A prosthetic hand's electronics sit in this box, just above the wrist. Origin: the hand's centre plane, the top of the wrist flange and the frame's rear face; depth counts forward.

- Room: up to the frame's base at height 32.5 mm. Behind, a 25 mm tube stands with its front at depth −1.5 mm.
- Hangs behind the frame by two M2.5 screws at ±13.6 mm, height 36.3 mm.
- Board 28.8 x 17.6 x 1 mm: lower edge at height 5.1, rear face at depth 4.5 mm. Its switch reaches 3.6 mm further back.
- The lid closes at depth 9 mm, on two knurled heat-set M2 inserts, 3 mm thick without the knurls and 2.5 mm long, at ±13.4 mm, height 27.5 mm.
- A switch rod, 6.5 mm thick and 46 mm long, slides across at height 27.5, depth 3 mm.
- Six 0.8 mm leads enter from below, laid in before the lid.
- Two rear-facing pockets beside the tube for function plugs, 2.1 x 6.9 mm, 7 mm deep.
- 1,500 a year.

The box needs ledges, bores, pockets and ears in one light, insulating piece. Moulded ABS gives all of them, and 1,500 a year carries the tool.

The body is 32 mm wide and 28 mm high, with 1.2 mm walls and 1° of draft. Behind the board it is 10.4 mm deep, which makes room for the switch and stops 0.1 mm from the tube. The lowest part is only 6 mm deep. The board rests on a ledge 4.5 mm below the joint, so the lid can trap it without screws.

Two ears, 3.5 mm thick, rise behind the frame for its screws. They need a dry locking patch, because liquid threadlocker cracks ABS.

The rod's bore is 6.7 mm at the middle and widens toward both sides, so two slides can form it. It thins the top wall to 0.75 mm in the middle and 0.6 mm at the sides. A notch in the bottom wall, 12 mm wide and open to the joint, lets the leads be laid in with their plugs already on. The two plug pockets stand beside the tube.

The model, in build123d:

```python
"""Module housing: x across, y up from its bottom, z forward from the lid's joint. The origin lies at height 3.5 and depth 9 mm."""

import functools
import math
from build123d import *

DRAFT = 1
M2, M25, M3 = 2, 2.5, 3
CLEAR = {M2: 2.2, M25: 2.7, M3: 3.2}
FRAME_BACK = -6.5
MODULE_Y = -15.5
MODULE_W = 32
MODULE_H = 28
MODULE_CORNER = 3.5
WALL = 1.2
BOX_DEPTH, BULGE_DEPTH, BULGE_Y = 6, 10.4, 4.5
WIRE_NOTCH_W, WIRE_NOTCH_DEPTH = 12, 3.2  # the leads are laid into it before the lid goes on
EAR_X = 13.6
EAR_Y = 32.8
EAR_W = 4.8
EAR_T = 3.5
PLUG_W, PLUG_H, PLUG_DEPTH, PLUG_WALL, PLUG_POCKET = 4.2, 9, 18.5, 1, 7  # two empty sockets for function plugs, without their contacts
SLIDER_Y = 24
SLIDER_Z = -6
SLIDER_HOLE_D = 6.7
GUIDE_X = 10.4
GUIDE_Y = 19.6
INSERT_D = 3
LID_SCREW_X = 13.4
BOARD_Z = -4.5
POST_D, POSTS = 2, ((-12.6, 3.6), (12.6, 3.6), (-12.6, 17.6), (12.6, 17.6))


def polar(radius, angle):
    return Vector(radius * math.cos(math.radians(angle)), radius * math.sin(math.radians(angle)))


def bearing_of(way):
    return math.degrees(math.atan2(way.Y, way.X))


def rounded(corners, closed=True):
    """Lines and arcs through corners (x, y, radius) and round eyes, anticlockwise."""
    spots = [Vector(c[0], c[1]) for c in corners]
    lobes = [c[2] if len(c) > 3 else 0 for c in corners]
    runs = []
    for k in range(len(corners) - (not closed)):
        n = (k + 1) % len(corners)
        way = spots[n] - spots[k]
        out = polar(1, bearing_of(way) - 90 + math.degrees(math.asin((lobes[k] - lobes[n]) / way.length)))
        runs.append([spots[k] + out * lobes[k], spots[n] + out * lobes[n]])
    ways, arcs = [bearing_of(b - a) for a, b in runs], {}
    for k in range(not closed, len(runs)):
        radius, turn = corners[k][2] if len(corners[k]) > 2 else 0, (ways[k] - ways[k - 1]) % 360
        if radius and not lobes[k]:
            back = radius * abs(math.tan(math.radians(turn / 2)))
            runs[k - 1][1], runs[k][0] = spots[k] - polar(back, ways[k - 1]), spots[k] + polar(back, ways[k])
        if radius:
            arcs[k] = Edge.make_tangent_arc(runs[k - 1][1], polar(1, ways[k - 1]), runs[k][0])
    return Wire([edge for k, run in enumerate(runs) for edge in (arcs.get(k), Edge.make_line(*run)) if edge])


def outline(*corners, origin=Vector()):
    return Face(rounded([(c[0] - origin.X, c[1] - origin.Y, *c[2:]) for c in corners]))


EAR_DEPTH = FRAME_BACK - MODULE_Y
LEAN = math.tan(math.radians(DRAFT))


def module_section(z, inset=0.0, bottom=0.0, corner=MODULE_CORNER, top_lean=1):
    """The outline of the module at this depth, narrowed by its draft; with top_lean -1 its top edge rises with depth instead."""
    lean = LEAN * abs(z)
    x, low, high = MODULE_W / 2 - inset - lean, bottom + inset + lean, MODULE_H - inset - lean * top_lean
    return Pos(0, 0, z) * outline((-x, low, corner - inset - lean), (x, low, corner - inset - lean), (x, high), (-x, high))


def drafted(x0, x1, y0, y1, z0, z1, corner):
    """A rounded block that narrows from z0 to z1."""
    box = lambda z, e: Pos(0, 0, z) * outline(*((x, y, corner - e) for x, y in ((x0 + e, y0 + e), (x1 - e, y0 + e), (x1 - e, y1 - e), (x0 + e, y1 - e))))
    return Solid.make_loft([box(z0, 0).outer_wire(), box(z1, LEAN * abs(z1 - z0)).outer_wire()], ruled=True)


def module_room():
    floor, edge = WALL - BULGE_DEPTH, MODULE_W / 2
    with BuildPart() as part:
        loft([module_section(z, WALL) for z in (0, BOARD_Z)], ruled=True)
        loft([module_section(z, WALL, BULGE_Y, 2) for z in (0, floor)], ruled=True)
        for side in (-1, 1):
            x0, x1 = sorted((side * (GUIDE_X - LEAN * BULGE_DEPTH), side * (edge + 1)))
            add(drafted(x0, x1, GUIDE_Y - LEAN * BULGE_DEPTH, MODULE_H + 1, floor, 0, 0.8), mode=Mode.SUBTRACT)
            add(drafted(x0, x1, POSTS[-1][1] - POST_D / 2, MODULE_H + 1, floor, BOARD_Z, 0.8), mode=Mode.SUBTRACT)
    return part.part


def slider_bore(side):
    return Solid.make_cone(SLIDER_HOLE_D / 2, SLIDER_HOLE_D / 2 + LEAN / 2 * MODULE_W, MODULE_W, Plane((0, SLIDER_Y, SLIDER_Z), z_dir=(side, 0, 0)))


def wire_notch():
    """In the bottom wall, open to the lid."""
    return drafted(-WIRE_NOTCH_W / 2, WIRE_NOTCH_W / 2, -WALL, 2 * WALL, 0, -WIRE_NOTCH_DEPTH, 0.5)


def plug_pockets():
    x1, y1, floor = MODULE_W / 2 - 0.25, MODULE_H - 0.1, PLUG_POCKET - PLUG_DEPTH
    inset = PLUG_WALL + LEAN * PLUG_POCKET / 2
    return [drafted(*sorted((side * (x1 - PLUG_W + inset), side * (x1 - inset))), y1 - PLUG_H + inset, y1 - inset, -PLUG_DEPTH, floor, 0.5) for side in (-1, 1)]


@functools.cache
def make_module_housing():
    edge = MODULE_W / 2 - 0.25
    with BuildPart() as part:
        loft([module_section(z, top_lean=-1) for z in (0, -BOX_DEPTH)], ruled=True)
        loft([module_section(z, 0, BULGE_Y, 2, -1) for z in (-BOX_DEPTH, -EAR_DEPTH)], ruled=True)
        add(drafted(-edge, edge, BULGE_Y + 0.25, MODULE_H + LEAN * EAR_DEPTH, -EAR_DEPTH, -BULGE_DEPTH, 1.7))
        for side in (-1, 1):
            add(drafted(*sorted((side * (edge - PLUG_W), side * edge)), MODULE_H - 0.1 - PLUG_H, MODULE_H - 0.1, -EAR_DEPTH, -PLUG_DEPTH, 1.4))
            add(drafted(side * EAR_X - EAR_W / 2, side * EAR_X + EAR_W / 2, MODULE_H - 3, EAR_Y + 3.4, -EAR_DEPTH, -EAR_DEPTH - EAR_T, 2))
        add([module_room(), wire_notch(), *plug_pockets()], mode=Mode.SUBTRACT)
        add([slider_bore(side) for side in (1, -1)], mode=Mode.SUBTRACT)
        with Locations([(x, EAR_Y) for x in (-EAR_X, EAR_X)]):
            Hole(CLEAR[M25] / 2)
        with Locations([(x, SLIDER_Y) for x in (-LID_SCREW_X, LID_SCREW_X)]):
            Hole(INSERT_D / 2, -SLIDER_Z)
    return part.part


result = make_module_housing()
```
